Gas lines run along the inside of a cabinet's wall, and hoses go on from there to a reactor lid that rises 400 mm. A support has to hold them all where they pass a frame post. Distances are from the machine's middle plane, heights from the floor.

- Post: steel, its side face from 702 to 742 mm, upright.
- The lines and hoses are gripped by a rubber strip, 48 mm wide and 3 mm thick, which is glued on flat. Bare steel must not touch them.
- Lines: up to 12.7 mm across, at a distance of 766 mm and heights from 1285 to 1610 mm.
- Hoses: up to 25.4 mm across, at 850 mm and heights from 1900 to 2150 mm.
- The strip slants across between heights of 1740 and 1860 mm.
- Indoor air, under extraction. Two a machine, 40 a year.

What is wanted is a flat plate with two windows, so it is laser-cut from 3 mm S235, welded to the post and powder coated with the frame.

Its straight edge starts at 712 mm and laps the post by 30 mm for the weld. The other edge follows the rubber: 791 mm beside the lines, then a slant out to 900 mm beside the hoses. The plate runs from 1250 to 2200 mm.

One long slot for each group is simpler than a hole for each line, and lets lines be threaded in any order. The slots are the largest line plus 8 mm: 21 mm wide for the lines and 33 mm for the hoses. That keeps steel about 4 mm from the thickest one, while the strip's own holes do the gripping. Beside the line slot 13.5 mm of the strip still lies on steel at each edge, and beside the wider hose slot 7.5 mm, enough to glue.

CAD program (build123d, mm):

```python
"""Line comb."""

from functools import cache
from build123d import *

TUBE = 40
SKIN = 22  # from a panel's face to the frame
QUARTER, HALF_INCH, THREE_QUARTER, INCH = 6.35, 12.7, 19.05, 25.4  # tubes
CAB_IN = 680
GAS_LINE_OUT = 18
SWITCHING_Z = 1420
GALLERIES = 18
COMB_T = 3
COMB_V = (712, 900)
COMB_Z = (1250, 2200)
COMB_STEP = (1740, 1860)
HOSE_V = 850
LINE_ROOM = 8
LINE_Z = {**{f"satellite {k}": 1285 + 16 * k for k in range(6)}, "vent": SWITCHING_Z - GALLERIES / 2, "run": SWITCHING_Z + GALLERIES / 2,
          "base purge": 1490, "tunnel purge": 1520, "ceiling purge": 1550, "upper hydride": 1580, "lower hydride": 1610}  # along the aisle wall
HOSE_Z = {"injector in": 1900, "injector out": 1930, "ceiling purge": 1960, "upper hydride": 1990, "run": 2020, "lower hydride": 2050,
          "water in": 2100, "water out": 2150}  # to the lid
GAS_PANEL_T = 6
ADD = Mode.ADD
CUT = Mode.SUBTRACT
ACROSS = {"X": Plane.YZ, "Y": Plane.XZ, "Z": Plane.XY}  # sketches are drawn in (y, z), (x, z) and (x, y)


def push(sketch, start, end, axis="Z", mode=ADD):
    """Extrudes a flat sketch from start to end along an axis."""
    sense = -1 if axis == "Y" else 1
    plane = ACROSS[axis].offset(sense * start)
    extrude([plane * face for face in sketch.faces()], amount=sense * (end - start), dir=plane.z_dir, mode=mode)


def pad(w, h, r, start, end, at=((0, 0),), axis="Z", mode=ADD):
    with BuildSketch(mode=Mode.PRIVATE) as outlines:
        with Locations(*at):
            RectangleRounded(w, h, r) if r else Rectangle(w, h)
    push(outlines.sketch, start, end, axis, mode)


def pocket(w, h, r, start, end, at=((0, 0),), axis="Z"):
    if at:
        pad(w, h, r, start, end, at, axis, CUT)


def prism(corners, start, end, axis="Z", r=0, mode=ADD):
    with BuildSketch(mode=Mode.PRIVATE) as outline:
        Polygon(*corners, align=None)
        if r:
            fillet(outline.vertices(), r)
    push(outline.sketch, start, end, axis, mode)


def water_size(branch):
    return 8 if branch in ("seal", "injector") else THREE_QUARTER


def line_size(name):
    return INCH if "water" in name else water_size("injector") if "injector" in name else QUARTER if "satellite" in name or "purge" in name else HALF_INCH


def line_slot(v, heights):
    low, high, w = min(heights.values()), max(heights.values()), round(max(map(line_size, heights)) + LINE_ROOM)
    pocket(w, high - low + w, 6, 0, COMB_T, [(v, (low + high) / 2)])


LINE_V = CAB_IN + SKIN + TUBE + GAS_PANEL_T + GAS_LINE_OUT


@cache
def make_line_comb():
    """It carries the lines along the aisle wall, and the hoses to the lid; x is the distance from the machine's middle plane, y the height."""
    with BuildPart() as comb:
        prism([(COMB_V[0], COMB_Z[0]), (LINE_V + 25, COMB_Z[0]), (LINE_V + 25, COMB_STEP[0]), (COMB_V[1], COMB_STEP[1]), (COMB_V[1], COMB_Z[1]),
               (COMB_V[0], COMB_Z[1])], 0, COMB_T, r=6)
        line_slot(LINE_V, LINE_Z)
        line_slot(HOSE_V, HOSE_Z)
    return comb.part


result = make_line_comb()
```
